Above the fans and mains inlet, the back of a laser imager needs a cover that comes off for service and lets no light in.
- (x, y, z) are mm from centreline, front and bench. The back plane is y 675.
- Below it, the tray's rear wall, 1.5 mm thick, ends at z 130.
- At each side, a panel flange faces back at y 673.5, from x ±350 to ±375, with M4 threads at x ±360, z 160 and 335.
- The top cover starts at z 365. Its lip hangs to z 360, in front of y 672, from x -345 to 345.
- Inside, a fan baffle reaches up to z 117, and a stage plate back to y 668 at z 237…247.
- An M4 earth stud points inward at x -335, z 160.
- Somebody may push the lower edge with 50 N.
- Wiped with 70% ethanol; 250 a year.

The difficult edge is the lower one: it spans 720 mm between screws, has nothing to fasten to and must stop light. One step, made with two bends, stiffens it and stops most of the light; foam stops the rest.

The cover is 1.5 mm steel, laser-cut, bent and powder coated black. The earth stud is pressed into its 4 mm hole before coating; its thread and an 18 mm circle round it are masked, so that the earth lead's tab, which reaches 8 mm from the stud's middle, lies on bare metal. Its lower edge steps 12 mm inward just above the tray's wall and then drops 10 mm behind it. Light that enters the 1 mm slit level, or falls at up to 44°, meets this lap. The step also stiffens the edge. Two 12 mm limbs, 12 mm apart, give about 2 × 12 × 1.5 × 6² = 1,300 mm⁴, so 50 N in the middle bends it by roughly 50 × 720³/(48 × 210,000 × 1,300) = 1.4 mm.

The step is 698 mm wide and passes between the panels' flanges with 1 mm at each side. The flat sheet above is 742 mm wide and lies on them, held by four M4 screws. The lap ends 3 mm above the fan baffle. The top edge stops 0.5 mm under the top cover.

Alone, the lap would still let light in. Light that falls at 45° to 65° passes the rounded bend and goes under the lap, and at each end of the step a hole 1 mm wide and 4 mm high stands open beside the flange. The tray's designer is therefore asked for a strip of soft, open-cell black foam on the inside of the tray's wall, from flange to flange, 10 mm thick and from z 120 to 135. The step squeezes it by 4 mm, but also drags the foam down beside its ends, so the strip alone would leave the holes partly open. A block of the same foam, 12 mm thick, 15 mm high and 20 mm long, is therefore glued on top of each end of the step after coating. Its lower 5 mm is cut away over the step, so that only the last 5 mm of its length hangs past the end, down to z 127.5. There the flange squeezes it, and it fills the hole's whole height; a plain block would leave up to 1.5 mm open beneath it.

The top edge would let light in at its corners. The top cover's lip ends at x ±345, and from there to x ±370 the 0.5 mm slit runs straight in over the panel's flange. The panels' designer is therefore asked for a pad of the same foam, 10 mm thick, on the front of each flange, from x ±340 to ±370 and from z 350 to 370, so that it stands behind the slit and laps the lip by 5 mm. Until the tray has its strip and the panels have their pads, light still gets in. The program draws the steel alone.

The part in OpenSCAD (millimetres):

```openscad
// Rear cover. The foam blocks on the step's ends are glued on after coating and aren't drawn.

$fn = 96;
eps = 0.01;

CLEAR_4 = 4.5;  // M4 clearance hole

HALF = 375;
DEPTH = 675;
SEAM = 365;
GAP = 0.5;
TRAY_T = 1.5;
TRAY_HALF = 371;
TRAY_WALL = 130;
REAR = DEPTH - TRAY_T;
FLANGE = 25;
PANEL_SCREW_X = 360;
PANEL_REAR_Z = [160, 335];
REAR_LAP = 12;
BOND_X = 335;
BOND_Z = 160;
BOND_D = 4;

y = REAR + TRAY_T / 2;
z = TRAY_WALL + 1 + TRAY_T / 2;

function arc(c, r, from, to, steps = $fn / 4) =
    [for (i = [0 : steps]) let (a = from + (to - from) * i / steps) c + r * [cos(a), sin(a)]];

// The sheet's section, in y and z: flange, lap and lip, with two bends
module bent() {
    t = TRAY_T / 2;
    bend = 1.5 * TRAY_T;  // radius of the middle line
    upper = [y - bend, z + bend];
    lower = [y - REAR_LAP + bend, z - bend];
    polygon(concat(
        [[y + t, z + FLANGE]],
        arc(upper, bend + t, 0, -90),
        arc(lower, bend - t, 90, 180),
        [[y - REAR_LAP + t, z - REAR_LAP], [y - REAR_LAP - t, z - REAR_LAP]],
        arc(lower, bend + t, 180, 90),
        arc(upper, bend - t, -90, 0),
        [[y - t, z + FLANGE]]
    ));
}

// A hole through the rear sheet
module rear_hole(x, z, d) {
    translate([x, DEPTH + eps, z])
        rotate([90, 0, 0])
            cylinder(d = d, h = TRAY_T + 2 * eps);
}

module cover() {
    bottom = z + 1.5 * TRAY_T;
    difference() {
        union() {
            translate([-TRAY_HALF, REAR, bottom])
                cube([2 * TRAY_HALF, TRAY_T, SEAM - GAP - bottom]);
            rotate([90, 0, 90])
                linear_extrude(2 * (HALF - FLANGE - 1), center = true)
                    bent();
        }
        for (x = [-PANEL_SCREW_X, PANEL_SCREW_X], z = PANEL_REAR_Z)
            rear_hole(x, z, CLEAR_4);
        rear_hole(-BOND_X, BOND_Z, BOND_D);
    }
}

cover();
```
